- The push bar across the back of a robot's cabinet; it also carries on the trim rails of both sides.
- Datum: the cabinet's rear face, on the centreline, level with two support posts.
- The posts are 20 mm across, stand at ±80 mm and end 23 mm behind the face. Each takes an M6 countersunk screw from the rear.
- The cabinet's sides are at ±185 mm, with 53 mm corner radii.
- The rails lie on those sides, 10 mm thick with a 6 mm chamfer along the upper outer edge, and end 58.5 mm ahead of the datum. There they reach from 25 mm below to 6 mm above it, and rise to the rear at 7.3 degrees.
- Load: 150 N push or pull anywhere along the bar.
- Bare and gloved hands; wiped daily.
- 150 a year; no special tools.

The rails decide the section. To run on from them, the bar is 10 mm thick and 31 mm high and climbs at the same 7.3 degrees. Its upper outer edge has their 6 mm chamfer too; without it, a square corner would stand out where each leg starts. I laser cut that slanting shape as a flat blank of 5052 aluminium, mill the chamfer along it and roll it into a U, with 90 mm outer corners.

The legs lie 2 mm off the cabinet's sides and start 2 mm behind the rails. 150 N at a corner moves a leg's end about 1.0 mm forward and 1.1 mm inward, so at gaps of 0.3 and 0.5 mm the paint would rub. The price is that the bar's outer face stands 2 mm proud of the rails.

Behind the bar 38 mm is free for fingers, about what a thick glove wants; the 23 mm that the posts give is too little. I therefore ask the posts' designer for posts 15 mm longer, 38 mm in all, with M6 x 60 screws. The bar then reaches 4 mm further back than the robot's charging contacts, so I ask the dock's designer to keep any wall above the dock at least 20 mm behind its contacts.

The longer legs also free the corners: these start to bend 11 mm behind the cabinet's, so the gap only widens from the legs' 2 mm. On 23 mm posts, with legs 0.3 mm off the sides, they would touch: 80 mm inside radius, less 27 mm between the centres, less the cabinet's 53 mm, leaves nothing.

The worst push is at a corner, 117 mm outside a post: 17.6 N m. At the countersink, with its full 13.6 mm taken off the height and the chamfer off the corner, that makes about 76 MPa against a yield of 193, which holds. The thickness also sinks the M6 heads flush. All edges are broken before powder coating, since hands run along them.

The part in FreeCAD (millimetres):

```python
"""Handle, drawn from the robot's origin on the floor under the middle of its base: x points to the rear, z up. The brief's datum lies at (278, 0, 1220)."""

import math
import FreeCAD as App
import Part
from FreeCAD import Vector

SIDES = (-1, 1)
CABINET_X1 = 278
CABINET_HALF = 185
SEAM_X1 = 220
SLOPE = 7.3  # slope of the rails and of the cabinet's top edge
TRIM_W = 31
TRIM_T = 10
TRIM_TOP = 1198
TRIM_CHAMFER = 6  # along the upper outer edge of rails and bar
HANDLE_X, HANDLE_R, HANDLE_POST_Y = 326, 80, 80  # leaves 38 behind the bar for a gloved hand
HANDLE_GAP = 2  # to the cabinet's sides, and to the rails, which end 0.5 ahead of SEAM_X1
X, Y, Z = Vector(1, 0, 0), Vector(0, 1, 0), Vector(0, 0, 1)


def tan(degrees):
    return math.tan(math.radians(degrees))


def eaves(x, z):
    """A point on a line that rises to the rear as the rails do; z is its height at x = 0."""
    return x, z + x * tan(SLOPE)


HANDLE_POSTS = [(CABINET_X1, s * HANDLE_POST_Y, eaves(CABINET_X1 + 15, TRIM_TOP - TRIM_W / 2)[1]) for s in SIDES]  # level with the datum
HANDLE_SCREWS = [Vector(HANDLE_X, y, z) for _, y, z in HANDLE_POSTS]

h, r, low = CABINET_HALF + TRIM_T + HANDLE_GAP, HANDLE_R + TRIM_T, TRIM_TOP - TRIM_W
start = SEAM_X1 - 0.5 + HANDLE_GAP
bend_x, bend_y = HANDLE_X - r, h - r  # centre of the corner's bend


def bend_edge(radius):
    """The lower edge of the bend, carried level from its outer face to another radius."""
    centre = Vector(bend_x, bend_y, eaves(bend_x, low)[1])
    ellipse = Part.Ellipse(centre + Vector(radius, 0, r * tan(SLOPE)), centre + Vector(0, radius, 0), centre)
    return Part.ArcOfEllipse(ellipse, math.radians(-5), math.radians(95)).toShape()


def chamfer_row(up):
    """A slanting section through all that the chamfer leaves, so far above the bar's upper edge."""
    i = TRIM_CHAMFER + up
    slope = math.radians(SLOPE)
    x, y = (HANDLE_X - i / (1 + tan(SLOPE))) / math.cos(slope), h - i
    radius = r - i
    nook = radius * (1 - math.sqrt(0.5))

    def at(u, v):
        return Vector(u * math.cos(slope), v, TRIM_TOP + up + u * math.sin(slope))

    return Part.Wire([
        Part.LineSegment(at(150, -y), at(x - radius, -y)).toShape(),
        Part.Arc(at(x - radius, -y), at(x - nook, -y + nook), at(x, -y + radius)).toShape(),
        Part.LineSegment(at(x, -y + radius), at(x, y - radius)).toShape(),
        Part.Arc(at(x, y - radius), at(x - nook, y - nook), at(x - radius, y)).toShape(),
        Part.LineSegment(at(x - radius, y), at(150, y)).toShape(),
        Part.LineSegment(at(150, y), at(150, -y)).toShape(),
    ])


# Bar across the rear
bar = Part.makeBox(TRIM_T, 2 * bend_y, TRIM_W, Vector(HANDLE_X - TRIM_T, -bend_y, eaves(HANDLE_X, low)[1]))

# Sloping arm along the cabinet's side
corners = [eaves(start, low), eaves(bend_x, low), eaves(bend_x, TRIM_TOP), eaves(start, TRIM_TOP)]
side_view = Part.makePolygon([Vector(x, h, z) for x, z in corners + corners[:1]])
arm = Part.Face(side_view).extrude(Y * -TRIM_T)

# Bend between them, its upper and lower faces square to the sheet
base = Vector(bend_x, bend_y, low)
ring = Part.makeCylinder(r, 120, base, Z, 90).cut(Part.makeCylinder(r - TRIM_T, 120, base, Z))
band = Part.makeRuledSurface(bend_edge(r - TRIM_T - 10), bend_edge(r + 10)).extrude(Z * TRIM_W)
bend = ring.common(band)

others = [piece.mirror(Vector(0, 0, 0), Y) for piece in (arm, bend)]
handle = bar.multiFuse([arm, bend] + others).removeSplitter()

handle = handle.common(Part.makeLoft([chamfer_row(up) for up in (-40, 3)], True, True))  # from below the bar to above it

# Countersunk screw holes
for p in HANDLE_SCREWS:
    handle = handle.cut(Part.makeCylinder(6.6 / 2, TRIM_T + 1, p, X * -1))
    handle = handle.cut(Part.makeCone(13.6 / 2, 0, 13.6 / 2, p, X * -1))

result = handle
Part.show(result)
```
